At a robot's shoulder two rows of ten countersunk screws need a cover that comes off by hand for service while both links stay in place. Distances run from the joint's seam plane into the fixed link: its neck is 91.4 mm across from 14 to 41.5 mm, where the 93 mm skin begins, and its screws lie at 28 mm. The turning link has an 89 mm spigot that reaches to 9.5 mm, with screws at 4.5 mm, and its own 93 mm skin ends 0.5 mm before the plane. The cover stays with the fixed link, never touches the turning one and continues the skin. It is wiped clean indoors; 1,000 a year.

With both links in place, the cover can't slide on endways. It has to open and go on from the side, so it is a slit ring that grips by its own spring.

The strip is 0.8 mm thick, which fills the step between neck and skin. It is rolled about 4 mm smaller than the neck. Opened as far as a half circle, it bends to 71,700 × 0.4 × (1/44.1 − 1/92) = 339 MPa. 7075-T6 yields near 500 MPa and springs back; soft sheet would stay open.

The band runs from 0.5 to 41.3 mm. That leaves a 1 mm seam to the turning skin and 0.2 mm at the fixed one. It grips the neck behind 14 mm and overhangs the spigot with more than 1 mm of radial gap. The closed slit is drawn 0.4 mm wide. The strip is laser cut, rolled and painted, with no press tool.

The part in build123d (millimetres):

```python
"""Shoulder band. A rolled strip that is sprung over a neck and grips it; its slit lies toward -x"""

import math
from collections import namedtuple
from build123d import *

SHOULDER_HEIGHT = 267
UPPER_ARM = 293
ELBOW_OFFSET = 52.5
FOREARM_OFFSET = 77.5
FOREARM = 342.5
WRIST_OFFSET = 76
BENCH, BASE_TOP = 5, 155  # the bench's top lies above z = 0 by the length that the foot screws reach into it; the J1 seam above the bench
SHOULDER_AT = Vector(0, 0, BENCH + SHOULDER_HEIGHT)
ELBOW_AT = SHOULDER_AT + (-ELBOW_OFFSET, 0, UPPER_ARM)
WRIST_AT = ELBOW_AT + (-FOREARM_OFFSET, 0, -FOREARM)
ELBOW_LEAN = 42  # the elbow's side plate, forward of straight down
RATIO = 100
EFFICIENCY = 0.7
SEAM = 1
BAND_SHEET = 0.8
BAND_END = 41.5
# The band is rolled 4 mm smaller than the neck, but drawn only BAND_GRIP smaller, about as it sits there
BAND_SLIT, BAND_GRIP, BAND_SHORT, ARCH_PLAY = 0.4, 0.3, 0.2, 0.6
NECK_END = 14
SLIP = 0.08
SNUG = 0.01  # on the diameter: the drives of J1 to J5 in their links, whose bores the radial screws close on them
CLAMP_DISC = 3
SHIM = 0.3
ROLLER_FRONT = NECK_END + SHIM
SEAL_RIM = 2
SEAL_GAP = 0.5
SHAFT_FLANGE = 3
CUP_WEB, MAGNET, AIR_GAP, END_TURN, SUPPORT, SUPPORT_PILOT = 2, 2, 0.5, 3, 4, 1.5
WAVE_WASHER = 0.8
PILLAR = 18
SENSOR = 0.9
SENSOR_GAP = 0.4
RING_CARRIER = 1.4
RING_MAGNET = 0.8
BUS_PITCH = 2.5
TUBE_GAP = 1


class Drive:
    """One size of joint drive. Round sizes are diameters; the levels along the axis follow from the parts, front to back."""

    def __init__(self, **sizes):
        vars(self).update(sizes)
        self.neck, self.spigot = self.barrel - 2 * BAND_SHEET, self.barrel - 4
        self.roller_back = ROLLER_FRONT + self.roller[2]
        self.floor = NECK_END - self.nested if self.nested else self.roller_back + SHIM  # a nested flexspline reaches forward through the bearing
        self.disc_back = self.floor + CLAMP_DISC
        self.boss_front = self.disc_back + self.friction_shim
        self.gear_back = self.boss_front + self.cup_length
        self.gear_front = self.gear_back - self.gear_width
        self.plate_back = self.gear_back + SEAL_GAP + self.shaft_seal[2]
        self.cup_seat = self.plate_back + SEAL_GAP + SHAFT_FLANGE
        self.web_front = self.gear_back + SEAL_RIM + 3.7  # clear of the gear screws' heads
        self.web_back = self.web_front + CUP_WEB
        self.post_front = self.cup_seat + CUP_WEB + 3  # clear of the rotor screws' heads
        self.stack_front = self.web_back + 1 + END_TURN
        self.stack_back = self.stack_front + self.stack
        self.support_front = self.stack_back + END_TURN + 0.8
        self.casing_back = self.support_front + SUPPORT_PILOT
        self.back = self.support_front + SUPPORT
        self.board_at = self.back + PILLAR
        self.tube_end = self.board_at - TUBE_GAP
        self.ring_at = self.board_at - SENSOR - SENSOR_GAP - RING_MAGNET - RING_CARRIER
        self.hub_front, self.hub_back = self.back + WAVE_WASHER, self.ring_at + RING_CARRIER - 0.1
        self.tube_seat = self.hub_back - 0.3 - self.tube_ball[2]
        self.shaft_end = self.tube_seat - 0.5
        self.rotor = self.gear - 1
        self.magnet_seat = self.rotor - 2 * self.back_iron  # the cup's wall carries half a pole's flux, with 1.25 T in the air gap
        self.cup_floor, self.stator = self.magnet_seat - MAGNET, self.magnet_seat - 2 * (MAGNET + AIR_GAP)
        self.shaft, self.tube = self.ball[0], self.tube_ball[0]
        self.hub_bore, self.tube_stub, self.square, self.ring_seat = self.shaft - 0.5, self.tube - 0.5, self.shaft + 3, self.shaft + 2
        self.cup_circle, self.shaft_flange, self.cup_boss = self.shaft + 7.5, self.shaft + 12, self.post + 1.5
        self.bus_span = (self.bus_pins / 2 - 1) * BUS_PITCH
        self.retainer_circle, self.back_circle = (self.roller[1] + self.seat) / 2, (self.gear + self.casing) / 2
        # gear_torques: nominal at a steady 2000 rpm, permissible average, repeated peak. A joint gives the lesser of what its gear bears and what its motor has left behind the seal.
        self.rated, self.peak = (min(gear, math.floor(10 * (motor - self.seal_drag) * RATIO * EFFICIENCY) / 10) for gear, motor in zip(self.gear_torques[1:], self.motor))


BIG_CORE = dict(roller=(50, 66, 8), seal=(55, 62, 4), ball=(15, 24, 5), ball_name="6802", tube_ball=(10, 15, 4), tube_ball_name="6700", shaft_seal=(18, 24, 3), post=28,
                seat_play=SNUG, friction_shim=0.15, wave_strip=0.25, board=64, board_circles=(55, 62), bus_pins=10, core="large")
LARGE = Drive(
    name="large", barrel=93, casing=82, seat=82, nested=0, dish=5, size=20, cup_kind="long", gear=70, gear_circle=62, gear_screws=(12, 16), gear_width=7.5, cup=51, cup_length=29,
    boss=(16, 32, 3), boss_screws=(8, 5, 16, 24), disc_screws=(12, 42), retainer_screws=(12, 3), o_ring=(54, 1), back_screw=3, link_angles=(30, 60, 90, 125, 150, 210, 235, 270, 300, 330),
    gear_torques=(52, 64, 107), motor=(0.91, 1.9, 14.5), stack=19, back_iron=3, zero_angle=252, seal_drag=0.02, brake=56, brake_torque=1.3, pillar_circle=BIG_CORE["board_circles"][1], **BIG_CORE)
MEDIUM = Drive(
    name="medium", barrel=84, casing=73, seat=76, nested=2, dish=0, size=17, cup_kind="long", gear=60, gear_circle=54, gear_screws=(12, 14), gear_width=6.5, cup=44, cup_length=26.5,
    boss=(12, 27, 3), boss_screws=(8, 4, 12, 19.5), disc_screws=(12, 36), retainer_screws=(12, 2.5), o_ring=(46, 1), back_screw=3, link_angles=(0, 30, 60, 120, 150, 180, 240, 300),
    gear_torques=(31, 51, 70), motor=(0.55, 1.2, 8.8), stack=18, back_iron=3, zero_angle=210, seal_drag=0.02, brake=48, brake_torque=0.62, pillar_circle=BIG_CORE["board_circles"][0], **BIG_CORE)
SMALL = Drive(
    name="small", barrel=74, casing=60, seat=60, nested=0, dish=5, size=14, cup_kind="flat", gear=50, gear_circle=44, gear_screws=(6, 12), gear_width=4.5, cup=36, cup_length=11,
    boss=(11, 23, 2), boss_screws=(6, 3, 10, 17), disc_screws=(0, 0), retainer_screws=(6, 3), o_ring=(37.5, 0.8), back_screw=2.5, link_angles=(30, 60, 120, 150, 180, 330),
    gear_torques=(5.4, 7.7, 19), motor=(0.125, 0.37, 2), stack=10.5, back_iron=2.5, zero_angle=165, seal_drag=0.014, brake=38, brake_torque=0.3, pillar_circle=45,
    roller=(25, 41, 8), seal=(30, 37, 4), ball=(12, 21, 5), ball_name="6801", tube_ball=(8, 12, 3.5), tube_ball_name="MR128", shaft_seal=(15, 21, 3), post=24,
    seat_play=SLIP, friction_shim=0, wave_strip=0.2, board=58, board_circles=(45, 45), bus_pins=6, core="small")
J7_TURN = -60


def polar(d, angle, z=0):
    """The point at that angle on a circle of diameter d."""
    return Vector(d / 2 * math.cos(math.radians(angle)), d / 2 * math.sin(math.radians(angle)), z)


BASE_TURN = 120
Axis7 = namedtuple("Axis7", "name drive on moves frame axis range")
JOINTS = J1, J2, J3, J4, J5, J6, J7 = (
    Axis7("J1 base", LARGE, "base", "shoulder", Plane((0, 0, BENCH + BASE_TOP), polar(2, BASE_TURN - 90), (0, 0, -1)), (0, 0, 1), (-360, 360)),
    Axis7("J2 shoulder", LARGE, "shoulder", "crank", Plane(SHOULDER_AT + (0, -75, 0), (0, 0, -1), (0, 1, 0)), (0, -1, 0), (-117, 116)),
    Axis7("J3 arm roll", MEDIUM, "crank", "upper arm", Plane(ELBOW_AT + (ELBOW_OFFSET, 0, -100), (0, -1, 0), (0, 0, -1)), (0, 0, 1), (-360, 360)),
    Axis7("J4 elbow", MEDIUM, "upper arm", "elbow", Plane(ELBOW_AT + (0, 67, 0), Vector(1, 0, 0).rotate(Axis.Y, ELBOW_LEAN), (0, -1, 0)), (0, 1, 0), (-6, 225)),
    Axis7("J5 forearm roll", MEDIUM, "elbow", "forearm", Plane(WRIST_AT + (0, 0, 173.5), (0, 1, 0), (0, 0, 1)), (0, 0, -1), (-360, 360)),
    Axis7("J6 wrist pitch", SMALL, "forearm", "wrist", Plane(WRIST_AT + (0, -18, 0), (0, 0, 1), (0, 1, 0)), (0, -1, 0), (-97, 180)),
    Axis7("J7 tool roll", SMALL, "wrist", "tool", Plane(WRIST_AT + (-WRIST_OFFSET, 0, -69.5), polar(2, J7_TURN), (0, 0, 1)), (0, 0, -1), (-360, 360)))
CRANK_RISE = 110.5
SADDLE = 95
SADDLE_LEVEL = J3.frame.origin.Z - SHOULDER_AT.Z - CRANK_RISE


def broken(section):
    """A half section of (diameter, z) or (diameter, z, chamfer) corners, as (radius, z) points with the chamfers cut."""
    corners, points = [Vector(c[0] / 2, c[1]) for c in section], []
    for k, (corner, at) in enumerate(zip(section, corners)):
        sides = (corners[k - 1], corners[(k + 1) % len(corners)])
        points += [at + (side - at).normalized() * corner[2] for side in sides] if len(corner) > 2 else [at]
    return [(p.X, p.Y) for p in points]


def half(section, frame=Plane.XY):
    """The face of a half section, to be revolved about the frame's z."""
    return Face(Wire.make_polygon([frame.from_local_coords((r, 0, z)) for r, z in broken(section)]))


def sleeve(bore, outside, z0, z1, edge=0):
    return [(d, z, edge) if edge and d else (d, z) for d, z in ((bore, z0), (outside, z0), (outside, z1), (bore, z1))]


def saddle(d):
    """The crank's upper barrel, in the frame of J3."""
    return Solid.make_cylinder(d / 2, 60, Plane((0, 0, SADDLE_LEVEL), (0, 0, 1), (1, 0, 0)))


d = LARGE
length = BAND_END
arch = False

with BuildPart() as band:
    revolve(half(sleeve(d.neck - BAND_GRIP, d.barrel - BAND_GRIP, SEAM / 2, length - BAND_SHORT)))
    Box(d.barrel, BAND_SLIT, 2 * length, align=(Align.MAX, Align.CENTER, Align.CENTER), mode=Mode.SUBTRACT)
    if arch:
        add(saddle(SADDLE + ARCH_PLAY), mode=Mode.SUBTRACT)

result = band.part
```
